End plate of a robot's wheel head, between motor housing and hood.

Datum: axle axis, y up; z = 0 on the housing, hood at z 13.
- Housing: bore 48, M4 threads at (±23.8, ±13.75).
- Wheel motor face at z −2: pilot 28 × 2, four M3 on 35, at 45°.
- Axle bearing 28 × 7 at z 2 to 9. It enters from the hood side and must float; the axle is located elsewhere.
- Hood 140 wide, top y 28, corners R12: M4 at (±35, 24.5), 4 mm dowels at (±26, 24.5).
- Two 10 mm rods at (±57.5, 12), ends at z 10, M4 threads.
- Grip motor sleeve at (−43.5, 4): spigot 22 × 5.7, M4 grub from above; 12 mm coupling, its screw reached from below at z 9. Limit switch M5 × 0.5 at (−36, −12).
- 245 N on the bearing; 490 N and 35 N m into the housing.
- Outdoors; ten a year.

Motor and axle must share one centre, so a single 28 mm bore takes the motor's pilot from one side and the bearing from the other. It has no shoulder, so the bearing floats. Its load, 245 N on 28 × 7 mm, is only 1.3 MPa.

The motor's screw heads would crowd that bore in separate counterbores. One recess, 42 mm across and 3.4 deep, takes all four, and the heads clear the bearing by 0.75 mm. The plate reaches down to y = −25 in the middle, which leaves 4 mm under the recess.

A 2 mm boss centres the cheek in the housing, and the four M4 heads are sunk below the hood's face. One dowel hole is 4 mm and locates; the other is 4.1 and only stops rotation. The rods sit in 3 mm deep seats.

It is milled from 6061-T6. Boss and bearing seat are cut in one set-up, the rods' seats in the other.

CAD program (FreeCAD, mm):

```python
"""Rear inner cheek."""

import math
import FreeCAD as App
import Part
from FreeCAD import Vector

CLEAR = {2: 2.4, 3: 3.4, 4: 4.5, 5: 5.5, 6: 6.6, 8: 9}
COUNTERBORE = {3: 6.2, 4: 8, 5: 10}
LEAD_IN = 0.5
FIT = 0.04
UP = Vector(0, 0, 1)
DOWN = Vector(0, 0, -1)
BACK = Vector(0, 1, 0)
FRONT = Vector(0, -1, 0)
B6902 = (15, 28, 7)
WHEEL_MOTOR = (42, 102, 28, 2, 8, 23, 35, 4, 3)
BARREL_BORE = 48
BARREL_PCD = 55
HOOD_L = 116
HOOD_W = 140
HOOD_TOP = 28
HOOD_DROP = 18
HOOD_R = 12
ROOF_T = 7
INNER_T = 13
CHEEK_DROP = 25
CHEEK_BOSS = 2
INNER_FACE = -HOOD_L / 2 - INNER_T
ROOF_Y, ROOF_SCREW_X, ROOF_DOWEL_X = HOOD_TOP - ROOF_T / 2, 35, 26
CHEEK_DOWELS = (4, 4.1)
MOTOR_RECESS_D, MOTOR_RECESS_DEPTH = 42, 3.4
ROD_D = 10
ROD_AT = (57.5, 12)
ROD_SEAT = 3
GRIP_AT = (43.5, 4)
GRIP_SPIGOT = 22
GRIP_SEAT = 6
GRIP_COUPLING_D = 12
GRIP_COUPLING_Z = -72.5
GRIP_SCREWS = (3.5, 10.5)
JAW_SWITCH_AT = (36, -12)


def circle_of(count, d, z, start=0):
    return [(d / 2 * math.cos(a), d / 2 * math.sin(a), z) for a in (math.radians(start + 360 * k / count) for k in range(count))]


def pair_of(x, y, z):
    return [(-x, y, z), (x, y, z)]


def drill(shape, points, way, d, depth):
    for point in points:
        shape = shape.cut(Part.makeCylinder(d / 2, depth, Vector(*point), way * -1))
    return shape


def seat(shape, points, way, d, depth, lead_in=LEAD_IN):
    """A bore with a lead-in chamfer."""
    shape = drill(shape, points, way, d, depth)
    for point in points:
        shape = shape.cut(Part.makeCone(d / 2 + lead_in, d / 2, lead_in, Vector(*point), way * -1))
    return shape


def counterbore(shape, points, way, m, sink, depth):
    shape = drill(shape, points, way, CLEAR[m], depth)
    return drill(shape, points, way, COUNTERBORE[m], sink)


def motor_holes(motor, z):
    return circle_of(motor[7], motor[6], z, 45 if motor[7] == 4 else 0)


def at_height(points, z):
    return [(p[0], p[1], z) for p in points]


BARREL_SCREWS = [(x * BARREL_PCD / 2 * math.cos(math.radians(30)), y * BARREL_PCD / 4) for x in (-1, 1) for y in (-1, 1)]


def cheek_outline():
    half = HOOD_W / 2
    x, y = half - HOOD_R, HOOD_TOP - HOOD_R
    k = HOOD_R * math.sqrt(0.5)
    corners = [
        Vector(-half, y, 0),
        Vector(-half, -HOOD_DROP, 0),
        Vector(10 - half, -CHEEK_DROP, 0),
        Vector(half - 10, -CHEEK_DROP, 0),
        Vector(half, -HOOD_DROP, 0),
        Vector(half, y, 0),
    ]
    edges = [Part.LineSegment(a, b).toShape() for a, b in zip(corners, corners[1:])]
    edges += [
        Part.Arc(Vector(half, y, 0), Vector(x + k, y + k, 0), Vector(x, HOOD_TOP, 0)).toShape(),
        Part.LineSegment(Vector(x, HOOD_TOP, 0), Vector(-x, HOOD_TOP, 0)).toShape(),
        Part.Arc(Vector(-x, HOOD_TOP, 0), Vector(-x - k, y + k, 0), Vector(-half, y, 0)).toShape(),
    ]
    return Part.Face(Part.Wire(edges))


def cheek_joints(shape, z, way, thickness):
    """Holes for the hood and the two rods, from the face that meets the hood."""
    shape = drill(shape, pair_of(ROOF_SCREW_X, ROOF_Y, z) + pair_of(*ROD_AT, z), way, CLEAR[4], thickness)
    for dowel, d in zip(pair_of(ROOF_DOWEL_X, ROOF_Y, z), CHEEK_DOWELS):
        shape = drill(shape, [dowel], way, d, thickness)
    return seat(shape, pair_of(*ROD_AT, z), way, ROD_D, ROD_SEAT, 0.3)


def make_inner_cheek_front():
    """z = 0 is the face toward the head housing."""
    grip_x, grip_y = GRIP_AT
    boss_r = (BARREL_BORE - FIT) / 2
    cheek = cheek_outline().extrude(UP * INNER_T)
    boss = Part.makeCone(boss_r - LEAD_IN, boss_r, LEAD_IN, Vector(0, 0, -CHEEK_BOSS)).fuse(
        Part.makeCylinder(boss_r, CHEEK_BOSS - LEAD_IN, Vector(0, 0, LEAD_IN - CHEEK_BOSS)))
    cheek = cheek.fuse(boss).removeSplitter()
    cheek = drill(cheek, [(0, 0, INNER_T)], UP, MOTOR_RECESS_D, MOTOR_RECESS_DEPTH)
    cheek = seat(cheek, [(0, 0, -CHEEK_BOSS)], DOWN, B6902[1], CHEEK_BOSS + INNER_T)
    cheek = seat(cheek, [(0, 0, INNER_T - MOTOR_RECESS_DEPTH)], UP, B6902[1], B6902[2])
    cheek = drill(cheek, motor_holes(WHEEL_MOTOR, INNER_T), UP, CLEAR[3], INNER_T + CHEEK_BOSS)
    cheek = counterbore(cheek, at_height(BARREL_SCREWS, INNER_T), UP, 4, 4.4, INNER_T)
    cheek = cheek_joints(cheek, INNER_T, UP, INNER_T)
    cheek = seat(cheek, [(grip_x, grip_y, 0)], DOWN, GRIP_SPIGOT, GRIP_SEAT)
    cheek = drill(cheek, [(grip_x, grip_y, INNER_T)], UP, GRIP_COUPLING_D + 2, INNER_T)
    cheek = drill(cheek, [(grip_x, HOOD_TOP, GRIP_SEAT / 2 + 0.5)], BACK, 4, HOOD_TOP - grip_y)
    cheek = drill(cheek, [(grip_x, -CHEEK_DROP, GRIP_COUPLING_Z + GRIP_SCREWS[1] - INNER_FACE)], FRONT, 3.5, CHEEK_DROP + grip_y)
    cheek = drill(cheek, [(*JAW_SWITCH_AT, INNER_T)], UP, 5, INNER_T)  # M5 x 0.5
    return cheek.removeSplitter()


result = make_inner_cheek_front().mirror(Vector(0, 0, 0), Vector(1, 0, 0))
Part.show(result)
```
